Backbone of a powered hand: every module bolts to this part. Positions are x/y in mm; x runs from the wrist, y toward the thumb. The modules stand on its back face, at z = -9.5; keep it under 3 mm thick.

- Finger modules, M2, heads flush on the palm face: 88.5/41.5, 89/30.5, 45.9/34.1; 103.7/14.1, 103.7/3.1, 60.8/9; 98.1/-13.8, 97.4/-24.7, 54.9/-16.6; 75.9/-36.6, 74.7/-47.6, 32.7/-37.3.
- Swivel drive, likewise: 18.5/-26.2, 23.9/-26.2.
- Wrist, M3: 12.6/-11, 12.6/-4, 12.6/3. M4: 9.5/-24, 9.5/25.
- Thumb bracket, M3: 34.4/-5, 34.4/4. It passes through the frame from x = 27.1 to 41.7, beyond y = 12.8, with its two inner corners rounded to 4 mm, and slides in from the thumb side. Beside it the thumb's swivel lever and clevis swing through the frame's plane, from x = 15.1 to 25.9, beyond y = 28.
- M2 threads for covers: 57/22, 57/40, 92.3/39.5, 78.6/-43.7.
- Back cover's 2.2 mm screws: 42/-14, 54/2, 78/22.2.
- Load: 50 N pushed on a straight fingertip at x = 207.
- 50 a year.

All the interfaces lie in one plane, so a flat plate will do, 2.5 mm thick. It is laser-cut, then drilled, countersunk and tapped in a jig, because fastener positions and threads need better than a laser edge.

The thumb bracket's slot rules the strength. It cuts in from the side to y = 12.5, and the push has to pass round its foot: 50 N × 166 mm = 8.3 N m. With a window beside it, about 47 mm of plate is left, and the mean bending stress is near 170 MPa. Corners and screw holes multiply that. I estimate 420 MPa at the worst hole, to be tested, so the plate is 7075, which yields at 503 MPa. The slot's inner corners have a 4 mm radius for the same reason.

Four windows save weight. The countersinks keep fourteen screw heads flush. The five M3 button heads stand 1.65 mm proud, so a cover can lie flat on the palm face only if it is hollowed over them.

CAD program (FreeCAD, mm):

```python
"""Palm frame."""

import math
import FreeCAD as App
import Part
from FreeCAD import Vector

CLEAR = {2: 2.2, 3: 3.4, 4: 4.5, 5: 5.5}
PRINTED_M2 = 2.4
SUNK = 2.24                             # head of an ISO 10642 screw, in diameters
FORK_X = (-3.6, 2.5)
FORK_RELIEF = (1.7, -2.2)                               # the swivel drive's foot reaches from FORK_X[0] to the first of these, in y from the drive's pivot
TAIL_SCREW = (-55.2, -1.5)
BLOCK_FEET = [(-12.3, -5.5), (-12.3, 5.5)]      # screws from the frame: along the finger from its knuckle, and across it toward the little finger
FINGERS = {"index": (101, 36.5, 2.5, 10), "middle": (116, 8.5, -0.5, 8.5), "ring": (110, -20, -3.5, 7.5), "little": (87.5, -43.5, -6.5, 10)}
HUB_X = (29.4, 39.4)
SWIVEL_X = 21.2
SWIVEL_EYE = (-25.2, 1)
FORK_FEET = 2.7
FRAME_Z = (-12, -9.5)
BRACKET_SLOT_R = 4                      # the fingers' load passes round the foot of the thumb bracket's slot, and the bracket follows it
FRAME_OUTLINE = [(5.2, 29.6, 4), (5.2, -27.5, 2), (11, -29, 2), (15.6, -35.5, 4), (20, -40.3, 8), (29, -46, 10), (79.7, -50.3, 1.5), (82.2, -28.8, 1.5), (92, -29.2, 3),
                 (102.9, -26.2, 1.5), (104.3, -4, 3), (109.3, 0.8, 2), (109.5, 22, 1.5), (94.9, 26.3, 1.5), (94, 46.7, 1.5), (42, 44.4, 1.5),
                 (42, 12.5, BRACKET_SLOT_R), (26.7, 12.5, BRACKET_SLOT_R), (26.7, 21.3, 3), (14.5, 21.3, 2), (14.5, 29.6, 3)]
FRAME_WINDOWS = [[(63, 28, 3), (83, 29, 3), (83, 40, 3), (63, 39, 3)], [(66, 1, 3), (97, 1, 3), (97, 16, 3), (66, 16, 3)], [(61, -24, 3), (91, -24, 3), (91, -8, 3), (61, -8, 3)],
                 [(39, -41, 3), (70, -44, 3), (70, -30, 3), (39, -29, 3)]]
COVER_SCREWS = [(92.3, 39.5), (78.6, -43.7)]
HEEL_SCREWS = [(9.5, -24), (9.5, 25)]
LEDGE_SCREWS = [(12.6, y) for y in (-11, -4, 3)]
MOUNT_SCREWS = [(57, 22), (57, 40)]
BRACKET_SCREWS_Y = (-5, 4)
BACK_POSTS = [(42, -14), (54, 2), (78, 22.2)]


def outline(corners, z=0):
    """A polygon with round corners (x, y, r), anticlockwise."""
    points = [Vector(x, y, z) for x, y, _ in corners]
    bends = []
    for before, here, after, (_, _, r) in zip(points[-1:] + points, points, points[1:] + points[:1], corners):
        come, go = (here - before).normalize(), (after - here).normalize()
        turn = come.getAngle(go)
        reach = r * math.tan(turn / 2)
        middle = here + (go - come).normalize() * (r / math.cos(turn / 2) - r)
        bends.append((here - come * reach, middle, here + go * reach))
    edges = []
    for bend, following in zip(bends, bends[1:] + bends[:1]):
        edges.append(Part.Arc(*bend).toShape())
        edges.append(Part.LineSegment(bend[2], following[0]).toShape())
    return Part.Face(Part.Wire(edges))


def drill(shape, points, d):
    """Holes through all."""
    return shape.cut([Part.makeCylinder(d / 2, 40, Vector(x, y, -30)) for x, y in points])


def sink(shape, points, size):
    """Through holes for countersunk screws, with their heads in the underside."""
    shape = drill(shape, points, CLEAR[size])
    return shape.cut([Part.makeCone(SUNK * size / 2, size / 2, (SUNK - 1) * size / 2, Vector(x, y, FRAME_Z[0])) for x, y in points])


def foot(x, y, fan, along, across):
    """A point of a finger's carrier, from its knuckle at x, y."""
    c, s = math.cos(math.radians(fan)), math.sin(math.radians(fan))
    return x + along * c + across * s, y + along * s - across * c


HUB_MIDDLE = sum(HUB_X) / 2
BRACKET_SCREWS = [(HUB_MIDDLE, y) for y in BRACKET_SCREWS_Y]
FORK_MIDDLE = (FORK_X[0] + FORK_RELIEF[0]) / 2
SWIVEL_FEET = [(SWIVEL_X + side * FORK_FEET, SWIVEL_EYE[0] + FORK_MIDDLE) for side in (-1, 1)]
CARRIER_FEET = [foot(x, y, fan, along, across) for x, y, fan, _ in FINGERS.values() for along, across in [*BLOCK_FEET, (TAIL_SCREW[0], 0)]]

part = outline(FRAME_OUTLINE, z=FRAME_Z[0]).extrude(Vector(0, 0, FRAME_Z[1] - FRAME_Z[0]))
for window in FRAME_WINDOWS:
    part = part.cut(outline(window).extrude(Vector(0, 0, -20)))
part = sink(part, CARRIER_FEET + SWIVEL_FEET, 2)
part = drill(part, LEDGE_SCREWS + BRACKET_SCREWS, CLEAR[3])
part = drill(part, MOUNT_SCREWS + COVER_SCREWS, 2)
part = drill(part, BACK_POSTS, PRINTED_M2)
part = drill(part, HEEL_SCREWS, CLEAR[4])

result = part.removeSplitter()
Part.show(result)
```
